A satellite antenna stands at the end of each rear arm of a drone, above the motor's wiring. A cover has to shelter that wiring and carry the antenna. 100 a year.

Datum in mm: motor axis, x outward along the arm, z 0 at the arm's axis.
- Metal tray below, top at z -16.5, with two M2 threaded bosses ⌀6 at (14,±18.5), tops at z -13.5.
- Rubber seal ⌀24 on the tube's end; the cover backs its face at x -4.7. Leads come through its ⌀8 bore.
- Tube clamp up to x -5, reaching z 21.
- Capacitor in its clip inside, x 14.7 to 26.3, y ±8, up to z -5.5.
- Light facing outward at x 31, z 0: body 9 wide and 22 high, flange 13 × 27.
- Antenna with a ⌀10 stem at (23,0), foot ⌀48.4 at z 31, under 40 g with its ⌀52 dome.
- The cover goes on over connected leads; only the antenna and its dome follow, and are bonded on.
- Rain, -20 to 50 °C, rotor vibration.

Because the leads are already connected, the cover must drop on from above. An 8 mm slot runs from its lower edge up to an 11 mm opening at the seal, so it passes over them.

It is a PA12 print with 1.4 mm walls, stiff enough for a 40 g antenna. Only the leaning ends differ: the inner one is 1.2 to 1.9 mm thick, and the outer one thins to 0.85 mm just under the roof. That is still enough: ten times the antenna's weight, 4 N, on 10 mm of that edge alone makes 0.5 MPa. The foot is 30 mm wide and runs from x -4.7, where it backs the seal, to x 31, where the light is bonded in a 9.4 × 22.4 mm window. Above z 14 both ends lean outward along the arm, which brings the roof to x 6 to 37, under the antenna. The inner end also moves away from the clamp that way. A 10.4 mm hole takes the antenna's stem.

Two ears 1.6 mm thick rest on the tray's bosses, where M2 screws can be reached from above until the antenna is on. They lie 20.6 mm from its axis, and the dome's rim 26 mm, so they are driven before the antenna is bonded. To open the cover later, a long ball-ended 1.5 mm key, leaned away from the antenna's axis by about 10°, passes the rim 41 mm above their heads. Notches 1 mm high in the lower edge let water out.

The part in CadQuery (millimetres):

```python
"""Rear pod cover."""

import math
import cadquery as cq

PLAY = 0.4
TRAY_TOP = -16.5
POD_SCREWS = [(14, -18.5), (14, 18.5)]
POD_WAY_X = 7
POD_BOSS_D, POD_BOSS_TOP, POD_EAR_T = 6, TRAY_TOP + 3, 1.6           # the cover is screwed from above, before the antenna and its dome go on
FRONT_POD = [(TRAY_TOP, -4.7, 31, 30, 7), (14, -4.7, 31, 29, 7), (33, 4, 28, 24, 7), (95, 8, 24, 16, 6)]      # z, x from, x to, width, corner
REAR_POD = [(TRAY_TOP, -4.7, 31, 30, 7), (14, -4.7, 31, 29, 7), (31, 6, 37, 29, 9)]
POD_WALL = 1.4
DOME_X = 23
SEAL_BORE = 8


def block(x, y, z):
    """A box from x[0] to x[1] and z[0] to z[1], y wide about the middle."""
    return (
        cq.Workplane("XY", origin=(x[0], 0, z[0]))
        .box(x[1] - x[0], y, z[1] - z[0], centered=(False, True, False))
    )


def rounded(x, width, r, z):
    return (
        cq.Sketch()
        .rect(x[1] - x[0], width)
        .vertices()
        .fillet(r)
        .moved(cq.Location(cq.Vector(sum(x) / 2, 0, z)))
    )


def pod_sections(rows, inset=0):
    last = len(rows) - 1
    return [rounded((x0 + inset, x1 - inset), w - 2 * inset, r - inset, z - inset * (k == last)) for k, (z, x0, x1, w, r) in enumerate(rows)]


def pod_fittings(pod):
    for x, y in POD_SCREWS:
        wall = math.copysign(FRONT_POD[0][3] / 2 - 1, y)
        pod = pod.union(
            cq.Workplane("XY", origin=(x, y, POD_BOSS_TOP))
            .circle(POD_BOSS_D / 2)
            .extrude(POD_EAR_T)
        ).union(
            cq.Workplane("XY", origin=(x, (wall + y) / 2, POD_BOSS_TOP))
            .rect(POD_BOSS_D, abs(y - wall))
            .extrude(POD_EAR_T)
        )
    screws = (
        cq.Workplane("XY", origin=(0, 0, POD_BOSS_TOP))
        .pushPoints(POD_SCREWS)
        .circle(2.4 / 2)
        .extrude(POD_EAR_T)
    )
    seal = cq.Workplane("YZ", origin=(-6, 0, 0)).circle((SEAL_BORE + 3) / 2).extrude(8)
    return (
        pod.cut(screws)
        .cut(seal)
        .cut(block((-6, 0), SEAL_BORE, (TRAY_TOP, 0)))              # passes down over the leads
        .cut(block((POD_WAY_X + 4, POD_WAY_X + 8), 40, (TRAY_TOP, TRAY_TOP + 1)))        # drains
        .cut(block((25, 35), 9 + PLAY, (-(22 + PLAY) / 2, (22 + PLAY) / 2)))
    )


outside = cq.Workplane("XY").placeSketch(*pod_sections(REAR_POD)).loft(ruled=True)
inside = cq.Workplane("XY").placeSketch(*pod_sections(REAR_POD, POD_WALL)).loft(ruled=True)
dome_hole = (
    cq.Workplane("XY", origin=(DOME_X, 0, REAR_POD[-1][0]))
    .circle((10 + PLAY) / 2)
    .extrude(-3)
)

result = pod_fittings(outside.cut(inside)).cut(dome_hole)
```
